The suction plate of a robot gripper has vacuum channels milled into its top, and they need a cover.

- Plate: 278 × 174 mm, corner radius 10, origin at its centre. Five channels, 22 mm wide and 35 mm apart, run along x; one more crosses them at x = 0. A 1 mm rubber gasket of the same outline lies on top.
- M5 threads in the plate: (±125, ±17.5), (±125, ±52.5), (±72, ±52.5) and (±34, 52.5).
- An ejector stands on the cover at (0, 52.5) and draws air through a 10 mm port. Its O-ring needs a flat, smooth face out to 17 mm diameter.
- A housing 160 × 150 mm also stands on the cover, clamped by the screws at (±72, ±52.5).
- Vacuum: 60 kPa.
- It rides at the end of the arm, so mass is critical.
- 100 needed yearly.

Air pressure hardly loads this part. Across a 22 mm channel, 60 kPa gives 0.06 × 22² / (2 × 3.04²) = 1.6 MPa in a plate 3.04 mm thick. A thinner sheet would hold the vacuum too, but the cover must also stay flat under the ejector's O-ring and press the gasket between screws. I settle on 3.04 mm of 6061-T6, which weighs about 0.4 kg.

The screws leave the middle of the two inner lands free. There the vacuum itself helps, because it pulls the cover down on the rubber.

The outline repeats the plate's, 278 × 174 mm with 10 mm corners, so the edges line up. Fourteen 5.5 mm holes match the threads, and a 10 mm hole makes the port. It is all flat work: the laser cuts the outline, the holes are drilled in a jig, and tumbling takes off the burrs that would cut the gasket.

The part in CadQuery (millimetres):

```python
"""Gripper lid."""

import cadquery as cq

CLEARANCE = {2.5: 2.9, 3: 3.4, 4: 4.5, 5: 5.5, 6: 6.6, 8: 9.0, 10: 11.0, 12: 13.5, 16: 17.5}


def corners(x, y):
    return [(i * x, j * y) for i in (-1, 1) for j in (-1, 1)]


GRIPPER_BODY = (160, 150, 44)
GRIPPER_CORNER = 10
GRIPPER_POST = 9  # half width of the housing's four bosses, which its clamping screws pass through
GRIPPER_PLATE = (278, 174)
LID = 3.04
CUP_GRID = (8, 5, 35, 35)  # along, across and their pitches
CUP_LANDS = [(k - (CUP_GRID[1] - 2) / 2) * CUP_GRID[3] for k in range(CUP_GRID[1] - 1)]  # between the rows, where the screws go
CHANNEL_CROSS = 0
EJECTOR_Y = CUP_LANDS[-1]
EJECTOR_BOLTS = 34
VACUUM_PORT = 10
GRIPPER_BOLTS = (GRIPPER_BODY[0] / 2 - GRIPPER_POST + 1, CUP_LANDS[-1])
PLATE_BOLTS = [(x, y) for x in (-125, 125) for y in CUP_LANDS]


def plate_bolts():
    return PLATE_BOLTS + corners(*GRIPPER_BOLTS) + [(x, EJECTOR_Y) for x in (-EJECTOR_BOLTS, EJECTOR_BOLTS)]


def make_gripper_lid(thickness):
    """The lid over the vacuum channels; the gasket under it has the same outline."""
    return (
        cq.Workplane("XY")
        .rect(*GRIPPER_PLATE)
        .extrude(thickness)
        .edges("|Z")
        .fillet(GRIPPER_CORNER)
        .faces(">Z")
        .workplane(origin=(0, 0, 0))
        .pushPoints(plate_bolts())
        .hole(CLEARANCE[5])
        .faces(">Z")
        .workplane(origin=(0, 0, 0))
        .pushPoints([(CHANNEL_CROSS, EJECTOR_Y)])
        .hole(VACUUM_PORT)
    )


result = make_gripper_lid(LID)
```
